A robot's tie rods are steel tubes, 33.7 mm outside with a 3.2 mm wall, and are set to length by turning them between opposite threads. This part closes the left-hand end of a tube and is welded to it. It takes the shank of a rod end, M20x1.5 left-hand, which enters 26 mm at the nominal setting and should be able to go 10 mm deeper. A lock nut, 30 mm across flats, tightens against its face. That face lies 45 mm from the tube's end.

The pull is up to 5 kN. At the other end of each tube sits a right-hand piece whose spigot is 18 mm long, and the welder must be able to tell the two apart before they are on. Two per robot make 400 a year.

The part joins a thread to a thin tube, and it mustn't be mistaken for the right-hand piece. I turn it from 40 mm bright bar in S355, which welds well to the tube; free-cutting steel would not.

The thread is 36 mm deep: 26 for the shank and 10 for setting. Inside its chamfer the face is 38 mm across and seats the whole lock nut, which measures 35 mm over its corners. The bar leaves 10 mm of wall round the thread. Over the last 12 mm the outside tapers to the tube's 33.7 mm, so the weld joins equal diameters.

A 27.1 mm spigot centres the plug in the 27.3 mm bore. It is 24 mm long, against 18 on the right-hand piece. The welder sees the difference at a glance, without trying a thread.

Two flats, 36 mm across and 16 mm long from the face, give a spanner its grip on the rod. The tube and the right-hand piece are round; were the plug round too, a lock nut could drag the rod off its setting as it is tightened. The flats leave 8 mm of wall round the thread, and the face still seats the whole nut.

The part in CadQuery (millimetres):

```python
"""Left plug."""

import cadquery as cq

ROD_D = 33.7
ROD_WALL = 3.2
PLUG_D = 40
PLUG_LONG = 45
ROD_THREAD = 20
ROD_PITCH = 1.5
LEFT_SPIGOT = 24  # by this the welder knows a plug with a left-hand thread
PLUG_THREAD = 36
PLUG_FLATS = 36  # across; a spanner holds the rod here while its lock nuts are tightened
FLATS_LONG = 16


def drill(d, depth):
    return cq.Workplane("XY").circle(d / 2).extrude(depth)


def tap(body, d, depth, pitch):
    """A blind thread; its drill goes two pitches further."""
    return body.cut(drill(d, depth)).cut(drill(d - pitch, depth + 2 * pitch))


def rod_plug(spigot):
    r, bore_r = PLUG_D / 2, ROD_D / 2 - ROD_WALL - 0.1
    body = (
        cq.Workplane("XZ")
        .polyline([
            (0, 0),
            (r - 1, 0),
            (r, 1),
            (r, PLUG_LONG - 12),
            (ROD_D / 2, PLUG_LONG),
            (bore_r, PLUG_LONG),
            (bore_r, PLUG_LONG + spigot - 1),
            (bore_r - 1, PLUG_LONG + spigot),
            (0, PLUG_LONG + spigot),
        ])
        .close()
        .revolve(360, (0, 0, 0), (0, 1, 0))
    )
    return tap(body, ROD_THREAD, PLUG_THREAD, ROD_PITCH)


def make_left_plug():
    flats = (
        cq.Workplane("XY")
        .pushPoints([(0, side * (PLUG_FLATS + PLUG_D) / 2) for side in (-1, 1)])
        .box(PLUG_D, PLUG_D, FLATS_LONG, centered=(True, True, False))
    )
    return rod_plug(LEFT_SPIGOT).cut(flats)


result = make_left_plug()
```
